On a small robot, each wheel's arm swings on a level steel bar, and a bearing block stands on either side of the arm: 12,000 blocks a year. The bar's axis, our datum, is 15 mm above a 4.76 mm steel plate. The block receives a flanged plain bush with an outside of 10 mm, a bore of 8 and a length of 10. Since the tyre stands outboard of the arm, each block takes up to 450 N across the bar, in any direction. Ahead, a castor sweeps a circle of 44 mm radius round a point 53 mm in front of the bar and 17 to one side of the block's middle; the plate is cut away there, from about 8 mm ahead of the bar.

The castor leaves little room in front and no plate to screw to, so the block ends 9 mm ahead of the bar, and both its M5 threads lie behind, at 11 and 25 mm. The foot runs back to 31 mm. If 450 N pull upward, the block tips about its heel, and the nearer screw takes some 640 N, which is easy for an M5.

The section is stock flat bar, 12.7 by 25.4 mm, sawn to 40 mm; only the bush's seat and the threads remain to be cut. One jig does both from the foot, so that the four seats stand at one height. The seat is reamed for a press fit and chamfered at either end to lead the bush in, with 4 mm of aluminium left in front of it. The bush sees about 450 / (8 × 10) = 6 MPa.

The model, in CadQuery:

```python
"""Pivot block. The origin lies on the torsion bar's axis."""

import cadquery as cq

BOTTOM_Z = 37
PIVOT_Z = 52
BLOCK, BLOCK_NOSE, BLOCK_SCREW_Y, BLOCK_THREAD = (12.7, 40, 25.4), 9, (-11, -25), 13  # on either side of each arm; y counts from the bar
BUSH = (10, 8, 10)

block = (
    cq.Workplane("XY", origin=(0, BLOCK_NOSE - BLOCK[1], BOTTOM_Z - PIVOT_Z))
    .box(*BLOCK, centered=(True, False, False))
    .cut(cq.Workplane("YZ").circle(BUSH[0] / 2).extrude(BLOCK[0] / 2, both=True))
    .edges("%CIRCLE")
    .chamfer(0.5)
)

screws = cq.Workplane("XY", origin=(0, 0, BOTTOM_Z - PIVOT_Z)).pushPoints([(0, y) for y in BLOCK_SCREW_Y])
block = block.cut(screws.circle(2.5).extrude(BLOCK_THREAD))  # M5
block = block.cut(screws.circle(2.1).extrude(BLOCK_THREAD + 3))

result = block
```
